Between a robot's cast base and its shoulder reducer sits a part that centres both and takes the motor unit from below. Heights count from the base's seat, which is 130 mm in diameter and 10 deep, with twelve M4 threads on 118 mm and a 4 mm dowel on the same circle; the reducer needs an 84 mm pilot and twelve M4 screws on 74 mm, with its face at 14 mm, an O-ring of 65 mm bore in that face and a clocking pin midway between two screws; the motor unit brings a 63 mm spigot, 7 long with an O-ring, four M4 screws on 82 mm, and a cam 62.2 mm across that must pass through. It carries 137 N m of torque and 90 N m of tilting, must hold grease in, and has a swinging arm 18 mm above the seat; we build 300 a year.

All three neighbours are round and must share one axis, so this is a turned disc. The 84 mm pilot and the 63 mm bore are cut in one chucking. In 6061-T6 it weighs about 0.35 kg, a third of steel, and the loads allow it: 137 N m puts 190 N on each base screw and 310 N on each reducer screw.

The rim is 10 mm thick and fills the base's seat. Above it a 108 mm neck rises to 17 mm, 1 mm under the arm; its diameter leaves 1 mm beside the counterbores of the base screws. The reducer's screws enter from below, with their heads sunk. Their holes go right through, so the reducer's O-ring seals on the 14 mm face inside them.

The motor unit's threads are blind, 9 mm deep, so grease can't follow them. They stand midway between reducer screws. A 1.5 mm lead-in at the bore's lower edge protects the O-ring. The piece is anodised black.

The model, in build123d:

```python
"""Shoulder adapter."""

import math
from types import SimpleNamespace as Sizes
from build123d import *

PITCH = {3: 0.5, 4: 0.7, 5: 0.8, 8: 1.25, 12: 1.75}  # ISO metric coarse
TAP_DRILL = {3: 2.5, 4: 3.3, 5: 4.2, 8: 6.8, 12: 10.2}
CLEARANCE = {3: 3.4, 4: 4.5, 5: 5.5, 8: 9}
COUNTERBORE = {3: 6, 4: 8, 5: 9.5}
SINK = 0.5  # of a cap screw's head under the face
RUN_OUT = 2.5  # pitches of tap drill under a blind thread
RIM_FIT = 0.12
LEAD_IN = 0.5
DOWEL = 4
DOWEL_DEPTH = (6, 8)
SHOULDER_SINK = 10
FRAME_60 = dict(frame=60, flange=8, corner=80, pilot=50, pilot_height=3, circle=70, screw=5, shaft=14, shaft_length=30,
                collar=17, collar_height=4, magnets=32, encoder=22, plug=(13, 14, 18))
SHOULDER_MOTOR = Sizes(body=69, brake=0, sealed=True, **FRAME_60)  # 400 W
SHOULDER = Sizes(ratio=80, case=110, length=31, spline=84, cup=62.6, race=80, roller=4, input_circle=74, input_screw=4,
                 output_circle=96, output_screw=5, input_seal=65, output_seal=85, bore=63, motor_flange=9,
                 adapter=130, rim=SHOULDER_SINK, neck=108, adapter_circle=118, adapter_screw=4, adapter_screws=12, adapter_start=15, adapter_dowel=90,
                 blind_dowel=False)
MOTOR_FLANGE_CIRCLE = 82
MOTOR_FLANGE_SCREW = 4
MOTOR_FLANGE_THREAD = 9
SEAL_LEAD_IN = 1.5
MOTOR_FLANGE_START, MOTOR_TURN = 30, 15  # the flange's screws stand beside the motor's plugs, and between the reducer's screws
INPUT_SCREWS = 12
INPUT_PIN_ANGLE = 180 / INPUT_SCREWS
MOTOR_THREAD = 9.5
CORD_GROOVE = (2, 1.2)
ADAPTER_HEIGHT, GEAR_Z = 17, 14  # both count from the face on the base's seat


def sin(degrees):
    return math.sin(math.radians(degrees))


def cos(degrees):
    return math.cos(math.radians(degrees))


def ring(diameter, count, start=0.0, x=0.0):
    return [(x + diameter / 2 * cos(start + 360 * k / count), diameter / 2 * sin(start + 360 * k / count)) for k in range(count)]


def motor_holes(motor):
    return ring(motor.circle, 4, 45)


def motor_flange_holes(turn=0.0):
    return ring(MOTOR_FLANGE_CIRCLE, 4, MOTOR_FLANGE_START + turn)


def input_holes(gear):
    return ring(gear.input_circle, INPUT_SCREWS)


def adapter_holes(gear):
    return ring(gear.adapter_circle, gear.adapter_screws, gear.adapter_start)


def input_dowel(gear):
    return ring(gear.input_circle, 1, INPUT_PIN_ANGLE)


def adapter_dowel(gear):
    return ring(gear.adapter_circle, 1, gear.adapter_dowel)


def mirrored(points):
    """The same points, seen from the other face."""
    return [(x, -y) for x, y in points]


UNDER_FACE = (Align.CENTER, Align.CENTER, Align.MAX)


def top(z):
    """A face at height z that looks up."""
    return Plane.XY.offset(z)


def under(z):
    """A face at height z that looks down."""
    return Plane((0, 0, z), x_dir=(1, 0, 0), z_dir=(0, 0, -1))


def holes(face, points, diameter, depth, lead_in=0.0):
    with Locations(face), Locations(*points):
        Cylinder(diameter / 2, depth, align=UNDER_FACE, mode=Mode.SUBTRACT)
        if lead_in:
            Cone(diameter / 2 - lead_in, diameter / 2 + lead_in, 2 * lead_in, align=UNDER_FACE, mode=Mode.SUBTRACT)


def blind_threads(face, points, size, depth):
    holes(face, points, size, depth)
    holes(face, points, TAP_DRILL[size], depth + RUN_OUT * PITCH[size])


def counterbores(face, points, size, depth):
    holes(face, points, CLEARANCE[size], depth)
    holes(face, points, COUNTERBORE[size], size + SINK)


def half_section(*points):
    """Half the section of a round piece, from (diameter, z) corners."""
    with BuildSketch(Plane.XZ) as section:
        Polygon(*[(d / 2, z) for d, z in points], align=None)
    return section.sketch


def adapter_rim(gear):
    """The adapter's outside, from the reducer's side to the motor's."""
    d, neck = gear.adapter - RIM_FIT, [(gear.neck, ADAPTER_HEIGHT), (gear.neck, gear.rim)] if gear.neck else []
    return [*neck, (d - 2 * LEAD_IN, gear.rim), (d, gear.rim - LEAD_IN), (d, LEAD_IN), (d - 2 * LEAD_IN, 0)]


def adapter_gear_side(gear):
    """Pilots for the circular spline, and for the motor or its flange; the wave generator passes the second."""
    return [(gear.spline + 2 * LEAD_IN, ADAPTER_HEIGHT), (gear.spline, ADAPTER_HEIGHT - LEAD_IN), (gear.spline, GEAR_Z), (gear.bore, GEAR_Z)]


def motor_seat():
    """Rebate for the O-ring round a 60 frame servo motor's pilot, and the lead-in under it."""
    pilot, (width, depth) = FRAME_60["pilot"], CORD_GROOVE
    return [(pilot + 2 * width, 0), (pilot + 2 * width, depth), (pilot + 0.6, depth), (pilot, depth + 0.3)]


def adapter_motor_side(gear):
    """The lead-in for the motor flange's O-ring, or the seat of the motor itself."""
    return [(gear.bore + 2 * LEAD_IN, 0), (gear.bore, SEAL_LEAD_IN)] if gear.motor_flange else motor_seat()


def adapter_threads(gear, motor):
    """Places, size and depth of the threads that hold the motor or its flange."""
    if gear.motor_flange:
        return mirrored(motor_flange_holes(MOTOR_TURN)), MOTOR_FLANGE_SCREW, MOTOR_FLANGE_THREAD
    return motor_holes(motor), motor.screw, MOTOR_THREAD


gear = SHOULDER
motor = SHOULDER_MOTOR

with BuildPart() as flange:
    revolve(half_section(*adapter_rim(gear), *adapter_motor_side(gear), *adapter_gear_side(gear)[::-1]), Axis.Z)
    counterbores(top(gear.rim), adapter_holes(gear), gear.adapter_screw, gear.rim)
    counterbores(under(0), input_holes(gear), gear.input_screw, GEAR_Z)
    blind_threads(under(0), *adapter_threads(gear, motor))
    holes(under(0), mirrored(adapter_dowel(gear)), DOWEL, DOWEL_DEPTH[1] if gear.blind_dowel else gear.rim)
    holes(top(GEAR_Z), input_dowel(gear), DOWEL, DOWEL_DEPTH[0])

result = flange.part
```
